A folding propeller has two blades, each turning on a 6 mm shoulder bolt. The hub holds the bolts below the blades; this part holds them above.
- Bolt axes: 33 mm to each side of the rotor's centre, parallel to it.
- At top speed each bolt pulls this part straight outward with 1.1 kN, the two in opposite directions.
- The bolt heads, 10 mm across, sit on its upper face. The shoulders leave 3 mm of length for it.
- Four M3 screws on a 23 mm circle round the centre fix the hub to the motor. A key must reach them from above with this part in place.
- It spins at up to 4,100 rpm in rain, so it should be light and balanced.
- 360 a year.

The two pulls are equal and opposite, so this is a flat link in tension. I cut it from 3 mm 7075-T6 plate, the length that the shoulders leave.

The outline is an oval 88 mm long and 32 wide, with ends of radius 11 round the bolts. That supports the whole bolt head and leaves 8 mm of metal outside each hole. An oval window, 50 x 23, gives the key its way to the four screws and saves mass.

At the middle two sides of 4.5 mm remain: 1,100 / (2 x 4.5 x 3) = 41 MPa of mean tension. Under the bolts the pressure is 1,100 / (6 x 3) = 61 MPa. The sides are bowed, so the pull also bends them: at the middle it runs about 1.1 mm inside the centre of each section, and 550 x 1.1 / (3 x 4.5² / 6) = 60 MPa comes on top at the window's edge. The peak there is about 100 MPa, a fifth of this alloy's yield strength, and the pressure under the bolts is low for it too.

A water jet cuts outline and window, as a laser's heat can leave fine cracks in the edges of 7075, and the window's edge carries the highest tension. The bolt holes are reamed to 6 mm afterwards, as play there would let the blades shift. The shape is symmetrical about both axes, so it is balanced as cut. Last, the part is anodised 10 µm thick against the rain; that narrows the holes by 0.01 mm, which the reamer allows for.

CAD program (CadQuery, mm):

```python
"""Hub ring."""

import cadquery as cq

BLADE_X = 33
BLADE_BOLT_D = 6
RING_T = 3


def oval(centre, end_r, half_width, thickness):
    """Four tangent arcs: ends of end_r about x = +-centre."""
    side_r = (centre**2 + half_width**2 - end_r**2) / (2 * (half_width - end_r))
    x, y = centre * side_r / (side_r - end_r), end_r * (side_r - half_width) / (side_r - end_r)
    return (
        cq.Workplane("XY")
        .moveTo(x, -y)
        .threePointArc((centre + end_r, 0), (x, y))
        .threePointArc((0, half_width), (-x, y))
        .threePointArc((-centre - end_r, 0), (-x, -y))
        .threePointArc((0, -half_width), (x, -y))
        .close()
        .extrude(thickness)
    )


result = (
    oval(BLADE_X, 11, 16, RING_T)
    .cut(oval(17, 8, 11.5, RING_T))
    .faces(">Z")
    .workplane(origin=(0, 0, 0))
    .pushPoints([(-BLADE_X, 0), (BLADE_X, 0)])
    .hole(BLADE_BOLT_D)
)
```
